At the tail of every joint of a six-axis robot arm, 900 joints a year, a slowly turning wire tube runs in a ball bearing of 17 × 23 × 4 mm, which needs a holder that stays put on the joint's axis. Three M3 threads on a 48 mm circle, at 60°, 180° and 300°, are there to fix it in all three joint sizes, and the whole joint must still slide through a bore that is 56 mm in the smallest. Lead bundles up to 4 mm thick pass at 0°, 120° and 240°, in the smallest joint only 20.9 mm from the axis; the load is little more than the tube's own weight.

One part can serve all three joint sizes if it suits the smallest, and 900 alike are cheaper than three kinds. So it is a 55 mm disc, which passes the 56 mm bore.

I laser-cut it from 4 mm aluminium 5052, as thick as the bearing is wide. A laser edge is not good enough for a bearing, so the hole is cut at 22 mm and then bored to 22.99 mm for a press fit. Seat and screw holes are made in one jig, so that they match the threads, but the screws do not centre the disc: in 3.4 mm holes, M3 screws let it shift 0.2 mm each way. So the disc goes on with its screws loose, the tube is turned until the bearing has found its place on the axis, and only then are the screws tightened.

Three notches, 7 mm wide and open to the rim, take the leads. They reach in to 18.5 mm from the axis, deep enough for the smallest joint's motor wires, and leave 7 mm of metal round the bearing. As they are open, wires are laid in from the side. The three 3.4 mm screw holes lie between them.

The part in CadQuery (millimetres):

```python
"""Tube support."""

import cadquery as cq

CLEARANCE = {2.5: 2.9, 3: 3.4, 4: 4.5, 5: 5.5, 6: 6.6, 8: 9.0, 10: 11.0}
SUPPORT_T = 4
SUPPORT_D = 55
TAIL_SEAT = 22.99
STACK_PCD, NOTCH_R, NOTCH_W = 48, 22, 7

blank = cq.Workplane("XY").circle(SUPPORT_D / 2).circle(TAIL_SEAT / 2).extrude(SUPPORT_T)

# the notches that the motor, brake and encoder leads pass through
blank = (
    blank.faces(">Z")
    .workplane(origin=(0, 0, 0))
    .polarArray(NOTCH_R + 10, 0, 360, 3)
    .slot2D(20 + NOTCH_W, NOTCH_W)
    .cutBlind(-SUPPORT_T)
)

result = (
    blank.faces(">Z")
    .workplane(origin=(0, 0, 0))
    .polarArray(STACK_PCD / 2, 60, 360, 3)
    .hole(CLEARANCE[3])
)
```
